A small plate guides a syringe needle and is pushed back as the needle goes in. Two of these rods carry the plate under the syringe's holder. Heights are from the plate's underside with the plate fully down.

- The plate is 2 mm thick, with a 2.5 mm hole for each rod, and must stay fixed to it.
- Each rod slides in a 3.1 mm bore from 65 to 75 mm.
- The plate must stop at its lowest position and not fall out.
- It rises 41 mm; a clamp above the bore begins at 119 mm.
- A spring of 6 mm inside diameter round each rod pushes the plate down with up to 3.5 N.
- Dry, unlubricated, solvent vapour.
- Two per instrument, 2,000 a year.

The bore suits 3 mm bright bar, which is smooth enough to slide as it comes. I take stainless 303, since it turns cleanly and solvents don't hurt it.

At the lower end a spigot, 2.54 mm across and 2 long, presses into the plate's 2.5 mm hole. The shoulder above it sets the plate square, and the spigot ends flush underneath. A small taper starts it in the hole.

The lower stop is a retaining clip in a groove 2.3 mm across and 0.7 wide, which begins 74.9 mm up. The clip then lands on the guide's top face at 75 mm just as the plate is fully down. It also lets the rod be taken out.

Above the groove only 1.9 mm of bar remains, and the rod is 77.5 mm long. Raised by 41 mm, it ends at 118.5, half a millimetre below the clamp, so it can't be longer.

The model, in CadQuery:

```python
"""Foot rod."""

import cadquery as cq

GUIDE_Z = (630, 653)
FOOT_Z = (578, 580)


def make_foot_rod():
    clip = GUIDE_Z[1] - FOOT_Z[0]
    profile = [(0, 0), (1, 0), (1.27, 0.3), (1.27, 2), (1.5, 2), (1.5, clip - 0.1), (1.15, clip - 0.1), (1.15, clip + 0.6), (1.5, clip + 0.6), (1.5, clip + 2.5), (0, clip + 2.5)]
    return cq.Workplane("XZ").polyline(profile).close().revolve(360, (0, 0), (0, 1))


result = make_foot_rod()
```
